A 7 inch touch screen looks out of the left flank of a warehouse robot. Please design the frame that holds it in the shell.

The shell is 3 mm ABS, with a window of 192.6 x 110.6 mm and R6 corners. All places count from the window's centre, and depths from the shell's inner face. The screen's glass measures 167 x 92 mm and comes out to 3.5 mm, just beyond the shell's outer face. The screen's mounting plate lies 6 mm inside the inner face. It has four holes for M3 screws, 204 mm apart along the robot and 90 mm in height.

Inside the shell, upright ribs stand 113 mm ahead of the centre and 117 mm behind it. The frame takes the push of fingers and an occasional knock from a passing trolley. It should look finished from outside. We need 400 a year.

The frame must fill the window, protect the glass's edge and carry the screen from behind. I rout it from ABS plate in one set-up: at 400 a year that needs no mould, and ABS can be cemented to the shell.

Behind the shell lies a flange of 216 x 124 mm, 6 mm thick, as deep as the screen's plate asks. It fits between the ribs, and its cement joint of about 5,400 mm² holds the frame against pushes from outside. From it a raised frame of 192 x 110 mm passes through the window with 0.3 mm all round. It stands 1 mm proud of the shell and so 0.5 mm above the glass, to take knocks first.

The opening is 0.6 mm larger than the glass. Four 4 mm holes in the flange take melted-in M3 inserts, hidden behind the shell.

The part in CadQuery (millimetres):

```python
"""Screen bezel."""

import cadquery as cq

WALL = 3
SEAM = 0.6
BEZEL = (192, 110)
SCREEN_GLASS = (167, 92)
BEZEL_FLANGE, BEZEL_T, SCREEN_PITCH = (216, 124), 6, (204, 90)


flange = (
    cq.Workplane("XY")
    .rect(*BEZEL_FLANGE)
    .extrude(-BEZEL_T)
    .edges("|Z")
    .fillet(6)
)
rim = (
    cq.Workplane("XY")
    .rect(*BEZEL)
    .extrude(WALL + 1)
    .edges("|Z")
    .fillet(6)
)
window = (
    cq.Workplane("XY", origin=(0, 0, -BEZEL_T))
    .rect(SCREEN_GLASS[0] + SEAM, SCREEN_GLASS[1] + SEAM)
    .extrude(2 * BEZEL_T)
    .edges("|Z")
    .fillet(3.5)
)
holes = (
    cq.Workplane("XY")
    .rarray(*SCREEN_PITCH, 2, 2)
    .circle(4 / 2)
    .extrude(-BEZEL_T)
)

bezel = flange.union(rim).cut(window).cut(holes)

result = bezel
```
